- Fixed pin that holds one end of the closing spring in a circuit breaker's drive. The spring lies outside the drive's two side plates, so the pin overhangs.
- All distances are along the pin from the middle between the plates:
  - plates: 6 mm thick, inner faces at 50 mm on both sides; bored 22 mm on the spring's side and 16 mm on the other
  - draw plate of the spring: from 131.1 to 139.1 mm, with a plain bush of 16 mm bore; it swings about 6 degrees each way and must not slide off
- The pull varies between 1100 and 2350 N, square to the pin, at each of 25,000 operations.
- 2,000 are needed a year. They work indoors.

The pull acts 82 mm outside the nearer plate's middle, and a 6 mm plate can't hold a pin upright against that. So the pin runs on to the far plate, and the two plates share the moment as a couple: 2350 x 82 / 106 = 1800 N at the far one.

Bending is worst at the undercut in the nearer plate, where 21.35 mm is left: 32 x 2350 x 82 / (π x 21.35³) = 200 MPa, varying with every charge. I therefore turn it from heat-treated 42CrMo4.

The overhang stays 22 mm thick right up to the draw plate. If it stepped down to the bush's 16 mm at the side plate, it would see 460 MPa there.

Between the plates it is 25 mm thick and 100 mm long, and its two shoulders keep it from moving endways. Only the ends need turning. The undercut lets the shoulder seat flat.

At the outer end a 15.95 mm journal carries the bush, with 0.2 mm of side play before the groove for a retaining clip.

The model, in OpenSCAD:

```openscad
// Spring anchor.

$fn = 96;

RUN = 0.05;  // off a shaft that runs in its hole
END_PLAY = 0.2;
UNDERCUT = [0.6, 0.3, 1.1, 2.5];  // DIN 509 E: radius, depth, ramp, length
MODULE_IN = 50;
MODULE_T = 6;
MODULE_OUT = MODULE_IN + MODULE_T;
SPRING_X = -131;
DRAW_T = 8;
DRAW_PIN_D = 16;
DRAW_X = SPRING_X - END_PLAY / 2 - DRAW_T;  // outer face of the draw plate; both X are negative toward the spring, where the model's z is positive
STUD_D = 22;
CLIP_T = 1.3;
BODY_D = 25;
GROOVE_D = 12;  // for a clip of size 12
LEAD = 0.4;  // lead-in at both ends

// Undercut (radius, z) of a shaft of radius r that rises from a shoulder at z.
function undercut(r, z) =
    let (radius = UNDERCUT[0], deep = UNDERCUT[1], ramp = UNDERCUT[2], length = UNDERCUT[3])
    [
        for (i = [0 : 12])
            let (a = 270 - 90 * i / 12)
            [r - deep + radius + radius * cos(a), z + radius + radius * sin(a)],
        [r - deep, z + length - ramp],
        [r, z + length]
    ];

shoulder = -DRAW_X - DRAW_T;
groove = shoulder + DRAW_T + END_PLAY;
groove_end = groove + CLIP_T + 0.05;
end = groove + 4;

module_r = (16 - RUN) / 2;
stud_r = (STUD_D - RUN) / 2;
draw_r = (DRAW_PIN_D - RUN) / 2;

// Half section (radius, z) of the anchor.
module half_section() {
    polygon(concat(
        [
            [0, -MODULE_OUT],
            [module_r - LEAD, -MODULE_OUT],
            [module_r, -MODULE_OUT + LEAD],
            [module_r, -MODULE_IN],
            [BODY_D / 2, -MODULE_IN],
            [BODY_D / 2, MODULE_IN]
        ],
        undercut(stud_r, MODULE_IN),
        [
            [stud_r, shoulder],
            // the journal of a draw plate, and the groove for a clip
            [draw_r, shoulder],
            [draw_r, groove],
            [GROOVE_D / 2, groove],
            [GROOVE_D / 2, groove_end],
            [draw_r, groove_end],
            [draw_r, end - LEAD],
            [draw_r - LEAD, end],
            [0, end]
        ]
    ));
}

rotate_extrude() half_section();
```
